This cover keeps dust off a toy tank parked in its charging pod, and must let it be seen. Datum: the floor under the pod's middle, x rearward, z up, in mm.

It closes on the base's rim. In plan the rim runs from x = -88.2 to 66 and is ±58.6 wide at x = -2. Its height is z = 9.2 in front, 16.3 at x = -2, 25.5 at x = 32.5 and 20.2 from x = 57.5 back. A lip 1.4 high stands on it, 2 inside its edge, from x = -58 to 49. In the middle of the front a thumb scoop, 1.3 deep, bares the cover's edge.

It turns on a 3 mm pin at x = 71.5, z = 20.3, between barrels that begin at y = ±28. At 96 degrees it rests on two faces, 1 degree off upright, at x = 69.8, z = 11.6 to 14.6, |y| = 9.5 to 20.8. A rubber buffer, 1 thick, is glued under the cover's rear edge at x = 64 to 69, y = -28 to -21; the rim is cut 0.9 deep there to take it.

The base's front has a slot 2.3 to 4.2 behind its edge, ±11.5 wide, with its floor at z = 5.6. A spring barb, 4 wide, enters it at z = 6.8 to 9.15.

The tank spans x = -62 to 61, and reaches z = 72, and |y| = 49 below z = 46. Above that its fins reach |y| = 46.5, up to z = 62. Closed height: 90 at most. We need 100,000 a year.

The tank must show and the cover gets knocked, so I mould it in smoked polycarbonate, as a dome with 1.5 mm walls, thinning to about 1.25 mm on the front slope, filled from the middle of its crown. Its top is at z = 77.5, clear of the tank's 72.

The hinge knuckle is 10 mm across over y = ±21. Thinner barrels of 5.2 mm carry on to ±27.75, just short of the base's barrels. Two lugs reach 8 mm from the pin's axis and meet the base's upright faces at 96 degrees. They taper by 7 degrees, so that at 96 degrees they lie flat on faces that lean by 1 degree. The stops bend the rear wall, so it is about 3 mm thick at its foot.

Where the rear wall joins the knuckle, solid plastic would be about 6 mm thick, four times the walls that feed it, and would sink and hold voids just where the stops load it. So I core it from below at x = 64.7 to 66.5, up to z = 24.8, beside the knuckle's hollows only, so that the ribs between them stay whole. The core leaves 2.1 mm of the rear wall in front of it; above it, where the stops bend the wall most, the wall keeps its 3 mm. Toward this core the hollows have a square upper corner, at z = 23.5; a bevelled one would leave 3.5 mm of plastic above it. Beside the hollows nothing is then thicker than the rear wall's 3 mm.

The tab at the rear edge runs on to x = 70, into the thinner barrels. If it ended at x = 68.7, it would leave a gap of 0.2 mm before them, too thin for mould steel.

In front, a tongue 1.4 mm thick and 22 wide enters the slot. The barb snaps into a window in it, 5.2 mm wide. Slides form this window and the pin's bore.

The part in CadQuery (millimetres):

```python
"""Lid. Drawn shut."""

import math
import cadquery as cq

WALL = 1.5
DRAFT = 1  # degrees
FINE_DRAFT = 0.7  # deep walls that are drafted on both faces
POD_FRONT = [(-88.2, 0, -86, 0), (-86.4, 15, -84.2, 14.5), (-81.3, 31, -79.3, 30.2), (-73.2, 44.4, -71.5, 43), (-58.5, 54.3, -57.5, 52.8), (-30, 57.6, -29, 55.6), (-2, 58.6, -3, 55.3)]
POD_SIDE = (32.5, 57.4, 13, 54.6)
POD_REAR = [(57.5, 56.4, 48, 54), (62.3, 42, 54, 40), (65.4, 22, 58.3, 21), (66, 0, 59.5, 0)]
RIM = [(-100, 8.2), (-2, 16.3), (32.5, 25.5), (57.5, 20.2), (90, 20.2)]
HINGE_X, HINGE_Z, LID_OPEN = 71.5, 20.3, 96
BARREL_D = 10
BARREL_FROM = 28
HINGE_BORE = 3.2
KNUCKLE_Y = 21
STOP_REACH, STOP_THICK, STOP_FROM, STOP_TAPER = 8, 3.6, 9.5, LID_OPEN - 90 + DRAFT  # a lug on each end of the lid's knuckle
LID = [(7, -88.5, 66.2, 59.3), (24, -86.4, 65.6, 58.6), (42, -80.5, 65, 56.8), (56, -70.5, 64.4, 54.6), (67, -55, 63.5, 50.8), (74, -36, 59.6, 44), (77.5, -15, 52, 33)]  # z, front, rear, half width
LID_CREASE, LID_HEEL_X = [(-24, 22), (31, 68)], 62.6
CATCH_HALF, CATCH_FLOOR, CATCH_TOP = 11, 5.6, 9.2
TONGUE = (2.5, 3.9)
CATCH_EYE = (2.6, 7.4, 9.1)  # the barb's window in the tongue: half width, bottom, top; its sill keeps the barb's spring bent by 0.3


def tan(degrees):
    return math.tan(math.radians(degrees))


def flipped(points):
    return [(x, -y) for x, y in points]


def whole(half):
    """An outline from its +y half."""
    return half + [p for p in flipped(half[::-1]) if p[1]]


def oblong(x0, x1, y0, y1):
    return [(x0, y0), (x1, y0), (x1, y1), (x0, y1)]


def grown(points, by):
    """The outline moved outward, with sharp corners."""
    corners = [cq.Vector(*p) for p in points]
    following = corners[1:] + corners[:1]
    area = sum(a.cross(b).z for a, b in zip(corners, following))
    out = []
    for before, p, after in zip(corners[-1:] + corners[:-1], corners, following):
        n0, n1 = [cq.Vector(s.y, -s.x).normalized() for s in (p - before, after - p)]
        way = (n0 + n1) * (1 / (1 + n0.dot(n1)))
        q = p + way * (-by if area < 0 else by)
        out.append((q.x, q.y))
    return out


def skin(*sections):
    """A solid with straight sides through sections of corner points."""
    rings = [cq.Wire.makePolygon([cq.Vector(*p) for p in s], close=True) for s in sections]
    return cq.Workplane(obj=cq.Solid.makeLoft(rings, True))


def prism(points, z0, z1, draft=DRAFT):
    """The outline at z0, narrowing toward z1 by the draft."""
    return skin([(*p, z0) for p in points], [(*p, z1) for p in grown(points, -abs(z1 - z0) * tan(draft))])


def barrel(x, z, y0, y1, d):
    """A cylinder lying along y."""
    return cq.Workplane("XZ", origin=(x, y0, z)).circle(d / 2).extrude(y0 - y1)


def across(profile, y0=-70, y1=70):
    """A side profile, (x, z) corners, drawn out from y0 to y1."""
    return cq.Workplane("XZ", origin=(0, y0, 0)).polyline(profile).close().extrude(y0 - y1)


def pair(shape):
    return shape.mirror("XZ", union=True)


def above_rim():
    return across(RIM + [(RIM[-1][0], 100), (RIM[0][0], 100)], -80, 80)


def behind_front(back, y=0):
    """The pod's front is a parabola about its middle."""
    return POD_FRONT[0][0] + y * y / 125 + back


def catch_plan(outer, inner, end):
    """A strip behind the pod's front, from y = -end to end."""
    ys = [-end, -8, -5, 0, 5, 8, end]
    return [(behind_front(outer, y), y) for y in ys] + [(behind_front(inner, y), y) for y in ys[::-1]]


def knuckle(y0, y1):
    """A hinge barrel; its ends are flat cones, which draw from the mould."""
    r = BARREL_D / 2
    return (
        cq.Workplane("XY", origin=(HINGE_X, 0, HINGE_Z))
        .polyline([(0, y0), (2.2, y0), (r, y0 + 0.1), (r, y1 - 0.1), (2.2, y1), (0, y1)])
        .close()
        .revolve(360, (0, 0, 0), (0, 1, 0))
    )


def lid_section(z, front, rear, half, inset=0):
    """The rim's outline, with rounded rear corners, drawn in to a front, a rear and a half width."""
    rim = [row[:2] for row in POD_FRONT] + [(16, 58.1), POD_SIDE[:2], (47, 56.8), (54.5, 55.8), (58.8, 52)] + [row[:2] for row in POD_REAR[1:]]
    x0, x1, widest = rim[0][0], rim[-1][0], POD_FRONT[-1][1]
    points = grown(whole([(front + (x - x0) * (rear - front) / (x1 - x0), y * half / widest) for x, y in rim]), -inset)
    loop = [cq.Vector(*p) for p in whole(rim)]
    steps = [(b - a).Length for a, b in zip(loop, loop[1:] + loop[:1])]
    spline = cq.Edge.makeSpline(
        [cq.Vector(*p, z) for p in points],
        periodic=True,
        parameters=[sum(steps[:k]) for k in range(len(steps) + 1)],
    )
    return cq.Wire.assembleEdges([spline])


def lid_body(wall):
    """The dome's outside, or with a wall the room in it."""
    sections = []
    for k, (z, *plan) in enumerate(LID):
        below, above = LID[max(k - 1, 0)], LID[min(k + 1, len(LID) - 1)]
        lean = math.atan2(below[3] - above[3], above[0] - below[0]) if k < len(LID) - 1 else math.radians(80)
        sections.append(lid_section(z - wall * math.sin(lean) - (wall if k == 0 else 0), *plan, wall * math.cos(lean)))
    return cq.Workplane(obj=cq.Solid.makeLoft(sections))


def lid_scoop(wall):
    """The hollow on each flank, ahead of and above a slanting crease."""
    (x0, z0), (x1, z1) = LID_CREASE
    flank = lambda x, z: 60.6 - 0.145 * z - 0.012 * x - wall
    inner = [(x0 - 30, z0 + 4), (x0, z0 + 4), (x1 - 3, z1 + 1), (x1 - 3, 90), (x0 - 30, 90)]
    outer = [(x0 - 30, z0 - 12), (x0 + 6, z0 - 12), (x1 + 12, z1 - 6), (x1 + 12, 90), (x0 - 30, 90)]
    return pair(skin([(x + wall / 2, flank(x, z), z - wall / 2) for x, z in inner], [(x + wall / 2, flank(x, z) + 8, z - wall / 2) for x, z in outer]))


def hollow(profile, y0, y1):
    return across(profile).intersect(prism(oblong(60, 80, y0, y1), 10, 26))


eye, eye_bottom, eye_top = CATCH_EYE
rim = RIM[-1][1]
tab = prism(whole([(63, 31.6), (66, 31.6), (66.2, BARREL_FROM - 0.5), (70, BARREL_FROM - 0.7)]), rim, rim + 2, 0)  # runs into the thinner barrels
web = across([(64, rim), (HINGE_X, rim), (HINGE_X, HINGE_Z + 4.6), (64, HINGE_Z + 7)]).intersect(prism(oblong(60, 80, -KNUCKLE_Y + 0.2, KNUCKLE_Y - 0.2), rim, 30))
trough = [(HINGE_X + x, HINGE_Z + z) for x, z in ((-3.5, -6), (-3.3, 3.2), (1.5, 3.2), (3.3, 1), (3.5, -6))]
core = [(HINGE_X + x, HINGE_Z + z) for x, z in ((-6.9, -2), (-6.8, 4.5), (-5, 4.5), (-4.9, -2))]  # keeps the knuckle's root from sinking
tongue = prism(catch_plan(*TONGUE, CATCH_HALF), CATCH_TOP + 0.5, CATCH_FLOOR + 0.4, 2.5)
lug = [(HINGE_X + x, HINGE_Z + z) for x, z in ((0, -STOP_THICK / 2), (STOP_REACH, STOP_REACH * tan(STOP_TAPER) - STOP_THICK / 2), (STOP_REACH, STOP_THICK / 2), (0, STOP_THICK / 2))]
back = prism(oblong(LID_HEEL_X, 70, -KNUCKLE_Y - 20, KNUCKLE_Y + 20), rim - 2, 74, -0.55)  # thickens the rear wall, which bears the stops' moment
root = prism(catch_plan(-2, TONGUE[1] + 0.05, CATCH_HALF + 0.1), 4, 40, -FINE_DRAFT)
room = lid_body(WALL).cut(lid_scoop(WALL)).cut(root).cut(back)

lid = (
    lid_body(0)
    .cut(lid_scoop(0))
    .intersect(above_rim())
    .union(tab)
    .union(web)
    .cut(room)
    .union(tongue.cut(prism(oblong(-90, -80, -eye, eye), eye_bottom, eye_top, 0)))
    .union(knuckle(-KNUCKLE_Y, KNUCKLE_Y))
    .union(barrel(HINGE_X, HINGE_Z, 0.25 - BARREL_FROM, BARREL_FROM - 0.25, 5.2))
    .union(pair(across(lug, STOP_FROM, KNUCKLE_Y - 0.2)))
)
for profile in (trough, core):  # the ribs between the hollows stay whole
    lid = lid.cut(hollow(profile, 0.2 - STOP_FROM, STOP_FROM - 0.2))
    lid = lid.cut(pair(hollow(profile, STOP_FROM + 2.4, KNUCKLE_Y - 2.6)))
lid = lid.cut(barrel(HINGE_X, HINGE_Z, -50, 50, HINGE_BORE))

result = lid
```
